Pupils join flat strips at right angles with this connector in a hydraulic arm kit. Five go into each kit, 100,000 a year.

From the centre of the connector:
- A #10 bolt (4.83 mm) passes through the middle, along y, and clamps it to a strip 10 mm wide.
- At 7.5 mm to one side, along x, a #10-24 screw parallel to z must hold without a nut. It carries the arm's pivot.
- At 7.5 mm to the other side, also parallel to z, a cylinder's peg must turn and snap in. The peg is 4.6 mm across, and its bead of two lobes, 5 mm over, starts 5.1 mm from the cylinder's face.
- The same hole must grip a 5 mm dowel.
- The arm puts up to 0.41 N·m about the middle bolt.
- Tools may only open and shut in a straight line.

The difficulty is a hole that crosses the line in which the tool opens. I form it without a side core. A pocket from above makes its middle 4.8 mm, and two slots from below make its ends. They meet on faces that lean 3°, so the steel closes without scraping. The result is a 4.9 mm passage for the bolt.

The piece is injection moulded in ABS, 25 × 10 × 10 mm, as wide as the strip it is clamped to. The screw's hole closes to a 4 mm land, 7.6 mm long, for a full thread.

The peg's hole has eight teeth, 4.8 mm over the tips, on half its depth only. Beyond them it opens to 5.6 mm. The bead squeezes past the teeth and springs out behind them, and the peg still turns. A dowel grips in the same teeth.

The arm's moment is carried by the friction of the clamped side, so the bolt must be tight.

CAD program (CadQuery, mm):

```python
"""Block. Two slots from below and a pocket from above meet to form the cross hole, so the mould needs no slide."""

from math import radians, tan
import cadquery as cq

PITCH = 7.5
TEETH = 8
TOOTH_D = 4.8  # over the tips of the teeth
ROOT_D = 5.4
GROOVE_W = 1.3
MOUTH_D = 6.4
LEAD_IN = 0.8
LAND_D, LAND_GROOVE_W, LAND_GROOVE_L = 4, 0.9, 1.2  # where a #10 screw must hold without a nut
DRAFT = 0.6
PLAY = 0.1  # by which a lead-in's small end is narrower than the hole over its teeth
STRIP_EDGE_R = 0.4
BLOCK_L, BLOCK_W, BLOCK_H = 25, 10, 10
CROSS_D = 4.9
SLOT_W, SLOT_DEPTH = 5.2, 2.6
SHUT_OFF = 3  # the lean of the faces on which the mould's blades close
END_GROOVE_R = 0.7
RELIEF_D = 5.6  # the teeth of one hole end at half depth, and a peg's bead snaps behind them


def hole_core(half, depth, mouth, throat, lead):
    """What a moulded hole takes out of a wall of that depth: narrowest at the parting, with a lead-in at each end."""
    lead_in = cq.Solid.makeCone(mouth / 2, throat / 2, lead, pnt=cq.Vector(0, 0, -depth / 2))
    return half.union(cq.Workplane(obj=lead_in)).mirror("XY", union=True)


def toothed_hole(depth, draft=0, tooth_d=TOOTH_D, groove_w=GROOVE_W):
    flare = depth / 2 * tan(radians(draft))
    half = (
        cq.Workplane("XY", origin=(0, 0, -depth / 2))
        .circle(tooth_d / 2 + flare)
        .extrude(depth / 2, taper=draft)
    )
    groove = (
        cq.Workplane("XY", origin=(ROOT_D / 4, 0, -depth / 2))
        .slot2D(ROOT_D / 2 + flare, groove_w + flare)
        .extrude(depth / 2, taper=draft)
    )
    for i in range(TEETH):
        half = half.union(groove.rotate((0, 0, 0), (0, 0, 1), i * 360 / TEETH))
    return hole_core(half, depth, MOUTH_D, tooth_d - PLAY, LEAD_IN)


def pilot_hole(d, depth, draft=0):
    half = (
        cq.Workplane("XY", origin=(0, 0, -depth / 2))
        .circle(d / 2 + depth / 2 * tan(radians(draft)))
        .extrude(depth / 2, taper=draft)
    )
    return hole_core(half, depth, d + LEAD_IN, d, LEAD_IN / 2)


def screw_hole(depth, draft=0):
    """A toothed hole whose teeth close to a plain land, in which a #10 screw cuts a full thread."""
    return (
        toothed_hole(depth, draft, LAND_D, LAND_GROOVE_W)
        .cut(cq.Workplane("XY").cylinder(depth - 2 * LAND_GROOVE_L, MOUTH_D / 2))
        .union(pilot_hole(LAND_D, depth, draft))
    )


def block_blade(side):
    """A third of the cross hole with the slot that leads to it: from above in the middle (side 0), from below at each face (1, -1). Each is a wedge."""
    thick, up = BLOCK_W - 2 * SLOT_DEPTH, -1 if side else 1
    mouth_z = up * BLOCK_H / 2
    slot = (
        cq.Workplane("XZ")
        .moveTo(SLOT_W / 2, mouth_z)
        .lineTo(CROSS_D / 2, 0)
        .threePointArc((0, -up * CROSS_D / 2), (-CROSS_D / 2, 0))
        .lineTo(-SLOT_W / 2, mouth_z)
        .close()
        .extrude(BLOCK_W, both=True)
    )
    middle = side * thick
    lean = BLOCK_H / 2 * tan(radians(SHUT_OFF))
    wide, narrow = thick / 2 + lean, thick / 2 - lean
    wedge = (
        cq.Workplane("YZ")
        .polyline([
            (middle - wide, mouth_z),
            (middle + wide, mouth_z),
            (middle + narrow, -mouth_z),
            (middle - narrow, -mouth_z),
        ])
        .close()
        .extrude(SLOT_W, both=True)
    )
    return slot.intersect(wedge)


outline = (
    cq.Sketch()
    .rect(BLOCK_L, BLOCK_W)
    .vertices()
    .fillet(2 * STRIP_EDGE_R)
    .reset()
    .push([(-BLOCK_L / 2, 0), (BLOCK_L / 2, 0)])
    .circle(END_GROOVE_R, mode="s")
    .reset()
)
relief = cq.Solid.makeCone(
    RELIEF_D / 2,
    RELIEF_D / 2 + BLOCK_H / 2 * tan(radians(DRAFT)),
    BLOCK_H / 2,
    pnt=cq.Vector(PITCH, 0, 0),
)

block = (
    cq.Workplane("XY")
    .placeSketch(outline)
    .extrude(BLOCK_H / 2, taper=DRAFT)
    .mirror("XY", union=True)
    .cut(toothed_hole(BLOCK_H, DRAFT).translate((PITCH, 0, 0)))
    .cut(cq.Workplane(obj=relief))
    .cut(screw_hole(BLOCK_H, DRAFT).translate((-PITCH, 0, 0)))
)
for side in (-1, 0, 1):
    block = block.cut(block_blade(side))

result = block
```
